Under the robot's door, the white front shell has a U-shaped opening. Please design the dark panel that closes it, with a docking camera behind.

Datum: the robot's vertical axis and the floor. The U's lowest point is 412 mm high; its half width is 46, 84, 112, 130 and 138 mm at heights 424, 455, 502, 565 and 630. The panel's face continues the door's cone: 204 mm radius at 630, widening downward by 0.75°. The door's edge is at 631.5.

A steel apron stands 165 mm forward, with holes for 4.2 mm tapping screws at ±78, 484 and 513 high. On it sits the camera, 90 × 25 mm with round ends, centred 454 high. A black PC window, 1.5 mm thick, is glued in flush over the U's tip, up to 476 high and about 108 wide there. Its gate leaves a stub on the lower edge, at the lowest point.

It takes knocks from luggage. 2,000 a year.

Luggage will hit this panel, so it is tough polycarbonate, 3 mm thick. That is also the window's material, which suits the glued joint. Injection moulding forms the conical face, the window's seat and the bosses together. The roots of the bosses and the inner corner of the window's seat have a radius of 0.5 mm; if they were sharp, polycarbonate would lose much of its toughness there, and a knock could start a crack. At the seat's sides, where wall and floor meet at 67°, the radius reaches 0.75 mm across the floor. The window's designer is therefore asked for a chamfer of 0.8 mm along its back edge, or it rides up on the radius and no longer lies flush.

The outline is the U enlarged by 8 mm at tip and sides, so the panel laps behind the white edge and no gap shows. It ends 2 mm below the door.

The window's seat takes half the wall, 1.5 mm, with 0.25 mm of play round the edge. Behind it an opening of 96 × 28 mm clears the camera by 3 mm at its ends and 1.5 mm above and below. An 8 mm notch at the tip gives the gate's stub room.

Four bosses reach back about 22 mm to the apron. Their 3.4 mm pilot holes take the tapping screws from behind, so the face stays plain.

The part in build123d (millimetres):

```python
"""Shield."""

from functools import cache
from math import degrees, radians, tan
from build123d import *

WALL = 3
SEAM = 0.5
SILL_Z = 630
CORE_R, CORE_DRAFT = 204, 0.75  # the cone of door and shield: radius at SILL_Z, slope in degrees
SHIELD_EDGE = [(0, 412), (46, 424), (84, 455), (112, 502), (130, 565), (138, SILL_Z), (141.5, 730), (144.5, 900)]  # half width, height
SHIELD_LAP = 8
WINDOW_TOP, WINDOW_HALF, WINDOW_T = 476, 72, 1.5
WINDOW_NOTCH = 8  # in the shield, behind the front shell: room for the stub of the window's gate
DIP_EDGE = [(0, 761), (54, 776), (99, 823), (127, 870), (150, 930)]
APRON_Y = -165
SHIELD_BOSSES = [(x, z) for x in (-78, 78) for z in (484, 513)]
CAMERA_Z = 454
CAMERA_SIZE = (90, 25, 25)
PILOT = 3.4  # for 4.2 mm screws in plastic
CORNER_ROUND = 0.5  # at the bosses' roots and in the window's seat: a sharp corner there would let a knock start a crack
FAR = 1200


def slope(degrees):
    return tan(radians(degrees))


def core_r(z):
    return CORE_R + (SILL_Z - z) * slope(CORE_DRAFT)


def slab(x=(-FAR, FAR), y=(-FAR, FAR), z=(-FAR, FAR)):
    return Solid.make_box(*(max(v) - min(v) for v in (x, y, z)), Plane((min(x), min(y), min(z))))


def turned(points, curve=Spline, y=0):
    """A body of revolution inside a line of (radius, height); its seam lies at the side."""
    with BuildPart() as body:
        with BuildSketch(Plane.XZ):
            with BuildLine():
                curve(*points)
                Polyline(points[-1], (0, points[-1][1]), (0, points[0][1]), points[0])
            make_face()
        revolve(axis=Axis.Z)
    return Pos(0, y, 0) * body.part


@cache
def core(inset=0):
    return turned([(core_r(z) - inset, z) for z in (350, 1010)], Polyline)


@cache
def u_prism(rear=False, lap=0):
    """The U of the shield, enlarged by lap and drawn out along y; this part does not use rear."""
    edge = DIP_EDGE if rear else SHIELD_EDGE
    half = [(x + lap * min(x / 60, 1), z - lap * max(1 - x / 130, 0)) for x, z in edge]
    with BuildPart() as prism:
        with BuildSketch(Plane.XZ):
            with BuildLine():
                Spline(*[(-x, z) for x, z in half[:0:-1]], *half)
                Polyline(half[-1], (half[-1][0], FAR), (-half[-1][0], FAR), (-half[-1][0], half[-1][1]))
            make_face()
        extrude(amount=-300 if rear else 300)
    return prism.part


def boss(at, along, d, length=70):
    """A boss from its seat into the wall that carries it."""
    return Solid.make_cone(d / 2, d / 2 + length * slope(0.6), length, Plane(at, z_dir=along))


def rod(at, along, d, length):
    return Solid.make_cylinder(d / 2, length, Plane(at, z_dir=along))


def cored(at, along, d, seat, length=70):
    """The hole of a boss: plain as far as the screw or insert reaches, then drafted."""
    return rod(at, along, d, seat) + Solid.make_cone(d / 2, d / 2 - length * slope(0.55), length, Plane(Vector(at) + Vector(along) * seat, z_dir=along))


def window_prism(grow):
    with BuildPart() as prism:
        with BuildSketch(Plane.XZ) as outline:
            low, half = SHIELD_EDGE[0][1] - 4 - grow, WINDOW_HALF + grow
            with BuildLine():
                ThreePointArc((-half - 8, 444), (0, low), (half + 8, 444))
                Polyline((half + 8, 444), (half - 18, WINDOW_TOP + grow), (18 - half, WINDOW_TOP + grow), (-half - 8, 444))
            make_face()
            fillet(outline.vertices().group_by(Axis.Y)[-1], 16)
            fillet(outline.vertices().filter_by(lambda v: abs(v.X) > half), 3)
        extrude(amount=300)
    return prism.part & u_prism(lap=SHIELD_LAP / 2 + grow)


def window_seat():
    """The recess that takes the window, with its inner corner rounded."""
    with BuildPart() as seat:
        add(window_prism(0.25) - core(WINDOW_T))
        fillet(seat.faces().sort_by(Axis.Y)[-1].edges(), CORNER_ROUND)
    return seat.part


with BuildPart() as shield:
    add(core() - core(WALL))
    add(u_prism(lap=SHIELD_LAP) & slab(z=(0, SILL_Z - SEAM)), mode=Mode.INTERSECT)
    for x, z in SHIELD_BOSSES:
        add(boss((x, APRON_Y, z), (0, -1, 0), 8) & core(1))
        at_root = lambda p: p.Y < APRON_Y - 1 and abs(p.X - x) < 6 and abs(p.Z - z) < 6
        fillet([e for e in shield.edges() if all(at_root(e @ t) for t in (0, 0.5, 1))], CORNER_ROUND)
        add(cored((x, APRON_Y, z), (0, -1, 0), PILOT, 12) & core(WALL - 0.4), mode=Mode.SUBTRACT)
    add(window_seat(), mode=Mode.SUBTRACT)
    add(slab((-WINDOW_NOTCH / 2, WINDOW_NOTCH / 2), (-FAR, 0), (0, SHIELD_EDGE[0][1])) - core(WINDOW_T), mode=Mode.SUBTRACT)
    with BuildSketch(Plane.XZ), Locations((0, CAMERA_Z)):  # behind the window
        RectangleRounded(CAMERA_SIZE[0] + 6, CAMERA_SIZE[2] + 3, 10)
    extrude(amount=300, mode=Mode.SUBTRACT)

result = shield.part
```
